Three soft wipers on the brush roller of a robot vacuum flick crumbs off hard floors into the air stream, which makes 1,500,000 a year. The roller's core is 22 mm across and 140 mm long and turns at 1,250 rpm with its axis 17.5 mm above the floor; each wiper sits in a lengthwise slot, 1.7 mm wide at the surface and widening to 4.1 mm between 7.15 and 8.85 mm from the axis, with end caps that close the slots. It should press about 1 mm into the floor line, bend freely past dirt and hair, and stay clear of the guard, which comes within 20 mm of the axis.

The section is the same from end to end, so the wiper is extruded and cut to 140 mm. At 1.5 million pieces that needs one die and no mould for a long, thin part.

TPE bends at each turn and springs back. The tip stands 18.5 mm from the axis. With the axis 17.5 mm up, the floor bends it by 1 mm, and more than 1 mm remains to the guard.

The free part tapers from 1.6 mm at the core to 0.9 mm at the tip. The thin edge follows the floor, and the thicker root throws the dirt.

A T foot, 4 x 1.6 mm, slides into the slot with 0.05 mm to spare on each side. It has little to hold: about 2.7 g at a mean radius of 11.5 mm pulls with 0.0027 x 0.0115 x 131² = 0.5 N. The caps stop it lengthwise, so no glue is needed.

The part in build123d (millimetres):

```python
"""Roller blade."""

from build123d import *

DRAFT = 0.6  # degrees, on every moulded wall over 3 mm high
ROLLER_D = 38
ROLLER_HALF = 72
CORE_D = 22


def rect(x0, x1, y0, y1, r=0):
    with BuildSketch() as s:
        with Locations(((x0 + x1) / 2, (y0 + y1) / 2)):
            RectangleRounded(abs(x1 - x0), abs(y1 - y0), r) if r else Rectangle(abs(x1 - x0), abs(y1 - y0))
    return s.sketch


def poly(*points):
    """A closed outline; a third number rounds that corner."""
    turn = sum(a[0] * b[1] - a[1] * b[0] for a, b in zip(points, points[1:] + points[:1]))
    with BuildSketch() as s:
        Polygon(*[p[:2] for p in points[::1 if turn > 0 else -1]], align=None)
        for p in points:
            if len(p) > 2:
                fillet(s.vertices().sort_by_distance((*p[:2], 0))[0], p[2])
    return s.sketch


def prism(sketch, start, end, draft=DRAFT, on=Plane.XY):
    """The sketch, true to size at start, drawn out to end and narrowing by the draft."""
    base, solids = on.offset(start), []
    for face in sketch.faces():
        solid = Solid.extrude(base * face, on.z_dir * (end - start))
        if draft and (abs(end - start) > 3.001 or draft != DRAFT):
            walls = [f for f in solid.faces() if abs(f.normal_at().dot(on.z_dir)) < 0.01]
            solid = solid.draft(walls, base, draft if end > start else -draft)
        solids.append(solid)
    return Part(Compound(solids).wrapped)


def pad(sketch, start, end, draft=DRAFT, on=Plane.XY):
    add(prism(sketch, start, end, draft, on))


def rail(grow):
    """The T foot by which the wiper slides into the core."""
    return rect(7.2 - grow, 8.8 + grow, -2 - grow, 2 + grow) + rect(8, CORE_D / 2 + 1, -0.8 - grow, 0.8 + grow)


def blade_section():
    return rail(0) + poly((CORE_D / 2, -0.8), (ROLLER_D / 2 - 0.5, -0.45), (ROLLER_D / 2 - 0.5, 0.45), (CORE_D / 2, 0.8))


with BuildPart() as p:
    pad(blade_section(), 2 - ROLLER_HALF, ROLLER_HALF - 2, 0)

result = p.part
```
